Gas reaches a heated pressure sensor through this tube, which also carries the sensor. We need 600 a year. All distances run inward from the tube's outer end.

- Outer end: joins the customer's 12.7 mm tube by weld or fitting.
- At 46 mm: outer face of a 4 mm wall plate, bored 12.9 mm and welded round the tube.
- From 50 to 56 mm: insulation. Then comes the oven's end disc, bored 13 mm, at 45 °C in a room that may be at 5 °C.
- At 64 mm: the sensor's face, with a socket 12.8 mm in diameter and 5.5 mm deep. The tube bottoms on its shoulder, round a 10.2 mm passage, and is welded there.
- Loads: 200 N sideways at the outer end; sensor and oven, about 0.8 kg, behind the plate.
- Gas: corrosive, from vacuum to 2.75 bar gauge.
- Heat leaking along the tube to the plate: 4 W at most.

Corrosive gas and two welds call for nickel alloy 625, turned to length. From the outer end to the socket's shoulder that is 64 + 5.5 = 69.5 mm.

The wall is a compromise between strength and heat. A bore of 10.2 mm leaves 1.25 mm of wall and continues the sensor's passage without a step that could trap dirt. The side load then bends the tube at the plate with 200 × 46 = 9200 N·mm on 117 mm³, or 79 MPa, which is low for this alloy. Across the 6 mm of insulation the wall conducts 10 W/mK × 45 mm² / 6 mm × 40 K = 3 W. An 8 mm bore would be stronger, but would leak 5 W.

The outside stays one plain diameter, so plate and oven disc can slide over it. Both outer edges have a 0.3 mm chamfer, which leads the tube into a socket only 0.1 mm larger.

CAD program (CadQuery, mm):

```python
"""Px tube."""

import cadquery as cq

BOX = 152.4
SHEET = 1.5
WALL = BOX / 2
INSIDE = BOX / 2 - SHEET
TUBE_D = 12.7
TUBE_BORE = 10.2
PX_OUT = 44.5
EDGE = 0.3
PLATE_T = 4
PX_SOCKET = 5.5
CAP_T = 8
FOAM_T = 6
X_BASE = INSIDE - PLATE_T - FOAM_T
X_CUP = X_BASE - CAP_T
PX_TUBE_L = WALL + PX_OUT - X_CUP + PX_SOCKET

tube = (
    cq.Workplane("XY")
    .circle(TUBE_D / 2)
    .extrude(PX_TUBE_L)
    .edges("%CIRCLE")
    .chamfer(EDGE)
    .faces(">Z")
    .workplane()
    .hole(TUBE_BORE)
)

result = tube
```
